Design the upper half of a hinged cosmetics tin. It holds a mirror unit and turns on a wire in the base. Depths run from the lid's rim.

- Base outline: 112.5 x 66.5 mm, corners 8.5 mm, front bowed in 3.2 mm over 45 mm. The halves meet rim to rim, and the thumb lifts the lid there.
- Wire: 1.4 mm, 1.6 mm inside the rear face and 3.1 mm beyond the rim. It is kinked 0.4 mm to rub in whatever turns on it.
- Access to the wire: two windows in the base, 29 mm wide, centred 17 mm either side of the middle. Over the middle 63 mm the base's rim is set in 0.7 mm.
- Stop: the window sills, met at 115 degrees. A 3 N push on the lid's front edge, 66 mm away, must not bend it.
- Mirror unit: 107.2 x 61.2 mm, stuck to a floor 6.65 mm deep and caught under the rim.
- 200,000 a year, for damp bathrooms.

The push makes about 200 N mm where the lid lands on the sills, and that sets the sheet. Two tabs, each 28.6 mm wide, give 57.2 mm of width. In 0.35 mm DC01 at 200 MPa they yield at 57.2 x 0.35² / 6 x 200 = 234 N mm. DC01 is sold with no such minimum, though: at 140 MPa, its usual lower limit for design, they would yield at 163 N mm and the push would bend them. The coil must therefore be ordered with a yield of at least 200 MPa. The width leaves 0.2 mm of end play a side in each window.

The tabs are the rear wall itself, run on past the rim, turned in and rolled round the wire to a 1.5 mm bore. That is 0.1 mm over the wire, so the kink stays pressed and rubs. The wall is left uncurled here to pass behind the base's rim, with 1.2 mm reliefs where the curl starts again.

Elsewhere the rim curls inward to 2.4 mm across, which hides the cut edge and catches the mirror unit. At the front the wall steps in 3.4 mm from the rim, as a ledge for the thumb. The shell is drawn once, trimmed, curled and painted.

CAD program (CadQuery, mm):

```python
"""Lid shell, lying on its back.

z = 0 is the outside of its floor, the rim is at z = 7, and the hinge is at +Y.
"""

from math import atan2, cos, radians, sin, sqrt, tan
import cadquery as cq

LENGTH, WIDTH, CORNER_R, EDGE_R = 112.5, 66.5, 8.5, 2.3
BASE_H, LID_H = 8, 7
TIN = 0.35  # a heavy gauge, for the hinge and its stop
CURL_R, CURL_ANGLE = 1.2, 270
RECESS_DEPTH, RECESS_R, RECESS_BLEND = 3.2, 70, 12
RECESS_END = sqrt(RECESS_DEPTH * (2 * (RECESS_R + RECESS_BLEND) - RECESS_DEPTH))
RECESS_STATIONS = [RECESS_END * k / 14 for k in range(-14, 15)]
LEDGE_DROP = 3.4  # from the rim to the thumb ledge
STEP_BLEND, STEP_RISE = 0.55, (1.3, 0.2)  # a step's rise where it runs out, and where it is deepest
ROLL_L = 63
AXIS_IN, AXIS_Z = 1.6, 5  # from the rear wall and from the underside of the base
AXIS_Y = WIDTH / 2 - AXIS_IN
WIRE_D, BORE_PLAY, END_PLAY, RELIEF = 1.4, 0.05, 0.2, 1
EYE_R = WIRE_D / 2 + TIN
BRIDGE_W = 5
WINDOW_W = (ROLL_L - BRIDGE_W) / 2
KNUCKLE_R, KNUCKLE_WRAP, KNUCKLE_W = EYE_R + BORE_PLAY, 270, WINDOW_W - 2 * END_PLAY
KNUCKLES = [side * (BRIDGE_W + WINDOW_W) / 2 for side in (-1, 1)]
RIM_GAP = 0.1  # between the shut rims at the hinge
RIM_UP = BASE_H + RIM_GAP - AXIS_Z
UP = (True, True, False)


def arc_points(center, radius, start, sweep):
    """Start, middle and end of an arc, with its angles in degrees."""
    angles = [radians(start + sweep * part) for part in (0, 0.5, 1)]
    return [(center[0] + radius * cos(a), center[1] + radius * sin(a)) for a in angles]


def wall_skin(step, skin):
    """Knee, cove and curl of one skin of the stepped wall."""
    rise = STEP_RISE[0] + (STEP_RISE[1] - STEP_RISE[0]) * step / RECESS_DEPTH
    lean = atan2(step, rise)
    shift = skin * tan(lean / 2)
    low = LID_H - LEDGE_DROP - rise / 2 - shift
    high = low + rise
    before, after = STEP_BLEND - shift, STEP_BLEND + shift
    knee = [
        (skin, low - before),
        (skin, low),
        (skin + before * sin(lean), low + before * cos(lean)),
    ]
    cove = [
        (skin + step - after * sin(lean), high - after * cos(lean)),
        (skin + step, high),
        (skin + step, high + after),
    ]
    curl = arc_points((step + CURL_R, LID_H - CURL_R), CURL_R - skin, 180, -CURL_ANGLE)
    return knee, cove, curl


def stepped_wall(x, step):
    """Section at x of a wall that steps in at LEDGE_DROP under the rim and ends in a roll."""
    knee, cove, curl = wall_skin(step, 0)
    inner_knee, inner_cove, inner_curl = wall_skin(step, TIN)
    return (
        cq.Workplane("YZ", origin=(x, -WIDTH / 2, 0))
        .moveTo(0, EDGE_R)
        .lineTo(*knee[0])
        .bezier(knee)
        .lineTo(*cove[0])
        .bezier(cove)
        .lineTo(*curl[0])
        .threePointArc(curl[1], curl[2])
        .lineTo(*inner_curl[2])
        .threePointArc(inner_curl[1], inner_curl[0])
        .lineTo(*inner_cove[2])
        .bezier(inner_cove[::-1])
        .lineTo(*inner_knee[2])
        .bezier(inner_knee[::-1])
        .lineTo(TIN, EDGE_R)
        .close()
        .val()
    )


def recess_at(x):
    """Depth of the thumb recess at x."""
    if abs(x) < RECESS_END * RECESS_R / (RECESS_R + RECESS_BLEND):
        return RECESS_DEPTH - RECESS_R + sqrt(RECESS_R**2 - x**2)
    return RECESS_BLEND - sqrt(RECESS_BLEND**2 - (RECESS_END - abs(x)) ** 2)


def knuckle(x):
    """A tab of the lid's wall, turned in and rolled round the wire."""
    turn_center, curl_center = (WIDTH / 2 - KNUCKLE_R, LID_H + RIM_UP), (AXIS_Y, LID_H + RIM_UP)
    turn = arc_points(turn_center, KNUCKLE_R, 0, 90)
    curl = arc_points(curl_center, KNUCKLE_R, 90, KNUCKLE_WRAP)
    inner_turn = arc_points(turn_center, KNUCKLE_R - TIN, 0, 90)
    inner_curl = arc_points(curl_center, KNUCKLE_R - TIN, 90, KNUCKLE_WRAP)
    return (
        cq.Workplane("YZ", origin=(x, 0, 0))
        .moveTo(WIDTH / 2, LID_H)
        .lineTo(*turn[0])
        .threePointArc(turn[1], turn[2])
        .lineTo(*curl[0])
        .threePointArc(curl[1], curl[2])
        .lineTo(*inner_curl[2])
        .threePointArc(inner_curl[1], inner_curl[0])
        .lineTo(*inner_turn[2])
        .threePointArc(inner_turn[1], inner_turn[0])
        .lineTo(WIDTH / 2 - TIN, LID_H)
        .close()
        .extrude(KNUCKLE_W / 2, both=True)
    )


wall, root = WIDTH / 2, LID_H - CURL_R

# Drawn cup with straight walls
cup = (
    cq.Workplane("XY")
    .box(LENGTH, WIDTH, root, centered=UP)
    .edges("|Z")
    .fillet(CORNER_R)
    .faces("<Z")
    .edges()
    .fillet(EDGE_R)
    .faces(">Z")
    .shell(-TIN)
)

# Inward curl along the rim
rim = (
    cq.Workplane("XY", origin=(0, 0, root))
    .moveTo(0, -wall)
    .lineTo(LENGTH / 2 - CORNER_R, -wall)
    .tangentArcPoint((CORNER_R, CORNER_R))
    .lineTo(LENGTH / 2, wall - CORNER_R)
    .tangentArcPoint((-CORNER_R, CORNER_R))
    .lineTo(CORNER_R - LENGTH / 2, wall)
    .tangentArcPoint((-CORNER_R, -CORNER_R))
    .lineTo(-LENGTH / 2, CORNER_R - wall)
    .tangentArcPoint((CORNER_R, -CORNER_R))
    .close()
)
outer = arc_points((CURL_R - wall, root), CURL_R, 180, -CURL_ANGLE)
inner = arc_points((CURL_R - wall, root), CURL_R - TIN, 180, -CURL_ANGLE)
curl = (
    cq.Workplane("YZ")
    .moveTo(*outer[0])
    .threePointArc(outer[1], outer[2])
    .lineTo(*inner[2])
    .threePointArc(inner[1], inner[0])
    .close()
    .sweep(rim, transition="transformed")
)

# Thumb recess
opening = cq.Workplane("XY", origin=(0, -wall, EDGE_R)).box(
    2 * RECESS_END, 6 * CURL_R, LID_H, centered=UP
)
recess = cq.Solid.makeLoft([stepped_wall(x, recess_at(x)) for x in RECESS_STATIONS])
lid = cup.union(curl).cut(opening).union(cq.Workplane(obj=recess))

# Behind the base's roll the rear wall is left uncurled
rear = cq.Workplane("XY", origin=(0, wall - TIN, root - CURL_R))
lid = (
    lid.cut(rear.box(ROLL_L + 2 * RELIEF, 6 * CURL_R, 2 * CURL_R, centered=UP))
    .union(rear.box(ROLL_L + 2 * RELIEF, TIN, CURL_R, centered=(True, False, False)))
    .union(rear.box(ROLL_L - 2 * END_PLAY, TIN, 2 * CURL_R, centered=(True, False, False)))
)

# It runs on as two tabs, which are rolled into knuckles
for x in KNUCKLES:
    lid = lid.union(knuckle(x))

result = lid
```
